A drone's battery box slides onto two rails from the rear, and something must prevent anyone from pushing it on from the front, the wrong way round. Take the centre of the bracket's underside as datum. The bracket is 2 mm thick, ends 72.5 mm forward, and has 3.4 mm holes 69 mm forward and 40 mm to each side. The rails hang from it between 32 and 41 mm to each side and end 65 mm forward. The box's top runs 0.4 mm below the bracket. When latched, the box reaches 68.5 mm forward, but from 30 mm outward its top corners are cut back to 64.5 mm. The stop must never touch the latched box. Its only load is a mistaken push by hand. One per aircraft, 100 a year.

A flat bar across the rails' front end is enough. Laser-cut from 3 mm 6061, it is stiff against a push and thick enough to be tapped M3, so screws come down through the bracket and need no nuts.

It is 88 mm long. Between the rails it is only 3 mm wide, with its rear edge 69.5 mm forward, 1 mm clear of the box. That strip is too narrow for a screw, so each end widens to an ear 7 mm deep, where the box's corners are cut back. The ears end 65.5 mm forward, 0.5 mm from the rails and 1 mm from the box.

Corners are rounded to 2 mm, since hands reach past them.

The part in FreeCAD (millimetres):

```python
"""Box stop. Closes the rails' front end, so that the box can't go in from there the wrong way round. It stands clear of the latched box.
Forward is -y. z = 0 is the stop's underside; its top, z = 3, lies against the bracket's underside."""

import FreeCAD as App
import Part
from FreeCAD import Vector

SLIDE_GAP = 0.4
BRACKET_HALF, STOP_SCREW = (44, 72.5), (40, -69)
STOP_T, STOP_EAR, STOP_GAP = 3, (36.5, -65.5), 1
BOX_ROWS = ((-SLIDE_GAP, 43, -68.5, 7), (-37, 41.5, -68.5, 7), (-67, 38, -64, 4))  # z, half width, front, radius of the front corners


def mirrored(half):
    """A closed outline from its half on the +x side."""
    return [*half, *((-x, y) for x, y in reversed(half))]


STOP_HOLES = mirrored([STOP_SCREW])

(x, y), (ear_x, ear_y), face = BRACKET_HALF, STOP_EAR, BOX_ROWS[0][2] - STOP_GAP
points = [Vector(px, py, 0) for px, py in mirrored([(x, -y), (x, ear_y), (ear_x, ear_y), (ear_x - 3, face)])]
blank = Part.Face(Part.makePolygon(points + points[:1]))
stop = blank.extrude(Vector(0, 0, STOP_T))
stop = stop.makeFillet(2, [e for e in stop.Edges if e.BoundBox.ZLength > STOP_T / 2])
stop = stop.cut([Part.makeCylinder(3 / 2, STOP_T + 2, Vector(hx, hy, -1)) for hx, hy in STOP_HOLES])

result = stop
Part.show(result)
```
